We need a lid for the back of a 49 mm round motor housing. It also passes the motor's heat into the customer's metal frame, on which it lies flat. Take that frame face as height 0.

The housing's rim meets the lid at 3 mm. Four posts on a 20 mm square have 3.8 mm tips reaching down to 0.2 and 5 mm shoulders at 0.98; the frame screws pull each one down with about 600 N. Two M2 countersunk screws go in at (±21.4, 1.9).

A circuit board, 44 mm across its round parts, with flats at x = -18.5 and 19 and at y = -19.9 and 18.5, has its underside at 3.8 and parts hanging to 2.2. A soft heat pad, 9 x 14 x 3.5 mm, centred at (-11.25, 0), must be squeezed by 0.5 against the board. A 5.4 x 6.9 mm switch at (0, 12.5), down to 1.5, must be reachable from outside. The plug needs an opening 17.5 mm wide from the -y edge in to y = -18. Quantity: 1,500 a year.

The lid is a heat path first, so it is aluminium 6061. A disc is parted from bar, hollowed and drilled on the mill, then anodised.

The floor is 1 mm thick. Under the pad it is cut to 0.8 mm, which leaves 3.0 mm up to the board, the wanted squeeze, and the recess holds the pad in place. Hanging parts keep 1.2 mm from the floor, except the switch, which hangs over its window.

The post holes are 4 mm, so the tips locate the lid with 0.1 mm around them and the shoulders bear on the floor. Each shoulder has about 7 mm² of contact: 600 N makes 85 MPa, which 6061-T6 bears. The shoulders touch 0.02 mm before the rims do, so the clamping force goes into the floor and the frame.

The pocket's round parts lie 0.4 mm outside the board's edge and leave a 2.1 mm wall; behind the plug opening it is 1.2 mm. A 6.4 x 7.8 mm window exposes the switch.

CAD program (CadQuery, mm):

```python
"""Rear cover."""

import math
import cadquery as cq

OUTER_D = 49
COVER_H = 3
EDGE = 0.1  # broken edge at the seam with the housing
NOTCH_W = 17.5
NOTCH_BACK = 18
CORNER_R = 2.75
M2_CLEAR_D = 2.2
MOUNT_SQUARE = 20
COVER_SCREW_SPAN = 43
COVER_SCREW_ANGLE = 5  # both screws stand off the centre line, away from the notch: the cover screws on one way only
BOARD_D = 44
BOARD_FLAT = 19
BOARD_PLAY = 0.4
SWITCH_Y = 12.5
FET_X = -13.5
SHUNT_X = -9
COVER_FLOOR, COVER_WALL, COVER_CHAMFER = 1, 1.2, 0.5
COVER_POST_HOLE_D = 4
WINDOW_W, WINDOW_L, WINDOW_R = 6.4, 7.8, 1.5
COUNTERSINK_D = 4.5
GAP_PAD_W = 9
GAP_PAD_L = 14
GAP_PAD_R = 1.5
GAP_PAD_X, GAP_PAD_Z, GAP_PAD_PLAY = (FET_X + SHUNT_X) / 2, 0.8, 0.15


def polar(r, angle):
    return r * math.cos(math.radians(angle)), r * math.sin(math.radians(angle))


def bolt_circle(d, count, start=0):
    return [polar(d / 2, start + k * 360 / count) for k in range(count)]


POST_POINTS = bolt_circle(MOUNT_SQUARE * math.sqrt(2), 4, 45)
COVER_SCREW_POINTS = [polar(COVER_SCREW_SPAN / 2, angle) for angle in (COVER_SCREW_ANGLE, 180 - COVER_SCREW_ANGLE)]


def rounded_block(width, length, radius, x=0, y=0, z=0):
    return (
        cq.Workplane("XY", origin=(x, y, z))
        .rect(width, length)
        .extrude(COVER_H)
        .edges("|Z")
        .fillet(radius)
    )


def cover_pocket():
    """Round with four flats; the front flat leaves a wall behind the notch."""
    front = COVER_WALL - NOTCH_BACK
    back = BOARD_FLAT + BOARD_PLAY
    flats = (
        cq.Workplane("XY", origin=(0, (front + back) / 2, COVER_FLOOR))
        .rect(2 * back, back - front)
        .extrude(COVER_H)
    )
    return (
        cq.Workplane("XY", origin=(0, 0, COVER_FLOOR))
        .circle(BOARD_D / 2 + BOARD_PLAY)
        .extrude(COVER_H)
        .intersect(flats)
        .edges("|Z")
        .fillet(CORNER_R)
    )


notch = rounded_block(NOTCH_W, OUTER_D - 2 * NOTCH_BACK, CORNER_R, y=-OUTER_D / 2)
window = rounded_block(WINDOW_W, WINDOW_L, WINDOW_R, y=SWITCH_Y)
pad_recess = rounded_block(
    GAP_PAD_W + 2 * GAP_PAD_PLAY,
    GAP_PAD_L + 2 * GAP_PAD_PLAY,
    GAP_PAD_R + GAP_PAD_PLAY,
    x=GAP_PAD_X,
    z=GAP_PAD_Z,
)

# seen from below, x runs the other way; the screw pair is symmetric about x = 0
underside = cq.Workplane(cq.Plane(origin=(0, 0, 0), xDir=(-1, 0, 0), normal=(0, 0, -1)))

cover = (
    cq.Workplane("XY")
    .circle(OUTER_D / 2)
    .extrude(COVER_H)
    .edges("<Z")
    .chamfer(COVER_CHAMFER)
    .edges(">Z")
    .chamfer(EDGE)
    .cut(cover_pocket())
    .cut(pad_recess)
    .cut(notch)
    .cut(window)
    .pushPoints(POST_POINTS)
    .circle(COVER_POST_HOLE_D / 2)
    .cutThruAll()
    .copyWorkplane(underside)
    .pushPoints(COVER_SCREW_POINTS)
    .cskHole(M2_CLEAR_D, COUNTERSINK_D, 90)
)

result = cover
```
